Design the piece that joins a servo motor, a strain wave reducer and the cast frame at a robot's elbow. Everything is on one axis.

Frame: a 90 mm H7 recess, 3 mm deep, with twelve M3 threads on an 84 mm circle and a 63 mm square window for the motor. Motor, on the frame's side: 60 mm square, pilot 50 mm by 2.5 mm high, four 4.5 mm holes on a 70 mm circle, screws entering from the motor. Its 14 mm shaft has a seal in the motor, is 30 mm long and must end 20 mm beyond the reducer's mounting face.

Reducer, on the other side: 90 mm outside, a 60 mm register bore in its face, twelve 3.4 mm holes on the same 84 mm circle. Its long screws run through to the frame.

It passes 73 N m peak and a tilting moment of 136 N m. The reducer's grease must stay in. 1,500 a year.

Three round registers must share one axis, so this is a turned disc in 6061-T6, which also leads the motor's heat into the frame.

Thickness follows from the shaft: 30 − 20 = 10 mm. The rim is 0.04 mm under the frame's 90 mm recess. A spigot 2 mm high, 0.04 mm under 60 mm, centres the reducer, and the 50 mm bore takes the motor's pilot. Twelve 3.4 mm holes let the reducer's screws through, so the flange is clamped between reducer and frame. At 73 N m each screw place carries 73 / 0.042 / 12 = 145 N, which friction between the clamped faces holds: at a coefficient of 0.15 that takes 145 / 0.15 = 967 N of preload. The tilting moment pulls at the worst screw place with 4 × 136 / (12 × 0.084) = 540 N. An M3 screw of class 8.8 gives about 2,000 N, more than both together.

The motor's four M4 threads are 8.5 mm deep, and their core drills come out on the reducer's face. The O-ring groove there therefore lies inside them, at 61.5 to 64.5 mm diameter. A second groove, 53.5 to 57.5 mm, seals the motor's face.

CAD program (OpenSCAD, mm):

```openscad
// J2 motor flange.

$fn = 128;
eps = 0.01;

PITCH = 0.7;  // M4
CLEAR = 3.4;  // M3
FIT = 0.04;  // a pilot is so much under its H7 bore
LEAD_IN = 0.5;

// J2 reducer, size 20
GEAR_OUTER = 90;
GEAR_OUTER_PCD = 84;
GEAR_SPIGOT = 60;
OUTER_SCREWS = 12;

MOTOR_PILOT = 50;
MOTOR_PCD = 70;
MOTOR_SCREW = 4;
MOTOR_THREAD = 8.5;  // depth of full thread; the core drill goes deeper and comes out on the reducer's face

FLANGE_T = 10;
SPIGOT_H = 2;

// O-rings and their face grooves: [bore, cord, width, depth]
J2_FLANGE_SEAL = [62, 1, 1.5, 0.75];
MOTOR_SEAL = [54, 1.5, 2, 1.15];  // between the motor and its flange

module bolt_circle(pcd, count, start = 0)
    for (k = [0 : count - 1])
        rotate(start + 360 * k / count)
            translate([pcd / 2, 0, 0])
                children();

// A blind thread and its core hole, from z = 0 downward.
module tapped(size, pitch, depth) {
    core = (size - pitch) / 2;
    deep = depth + 3 * pitch;  // how deep the core hole goes
    rotate_extrude()
        polygon([
            [0, eps], [size / 2, eps], [size / 2, -depth],
            [core, -depth], [core, -deep], [0, -deep - core * tan(20)]
        ]);
}

// An O-ring's face groove, from z = 0 downward.
module groove(seal) {
    inner = (seal[0] + seal[1] - seal[2]) / 2;
    rotate_extrude()
        translate([inner, -seal[3]])
            square([seal[2], seal[3] + eps]);
}

// The (radius, z) outline, with its outside corners chamfered.
module flange_profile() {
    bore = MOTOR_PILOT / 2;
    outside = (GEAR_OUTER - FIT) / 2;
    spigot = (GEAR_SPIGOT - FIT) / 2;
    c = LEAD_IN;
    polygon([
        [bore, -FLANGE_T + c], [bore + c, -FLANGE_T],
        [outside - c, -FLANGE_T], [outside, -FLANGE_T + c],
        [outside, -c], [outside - c, 0],
        [spigot, 0],
        [spigot, SPIGOT_H - c], [spigot - c, SPIGOT_H],
        [bore + c, SPIGOT_H], [bore, SPIGOT_H - c]
    ]);
}

difference() {
    rotate_extrude() flange_profile();

    groove(J2_FLANGE_SEAL);

    bolt_circle(GEAR_OUTER_PCD, OUTER_SCREWS)
        translate([0, 0, -FLANGE_T - eps])
            cylinder(d = CLEAR, h = FLANGE_T + SPIGOT_H + 2 * eps);

    translate([0, 0, -FLANGE_T])
        rotate([180, 0, 0]) {
            groove(MOTOR_SEAL);
            bolt_circle(MOTOR_PCD, 4, 45)
                tapped(MOTOR_SCREW, PITCH, MOTOR_THREAD);
        }
}
```
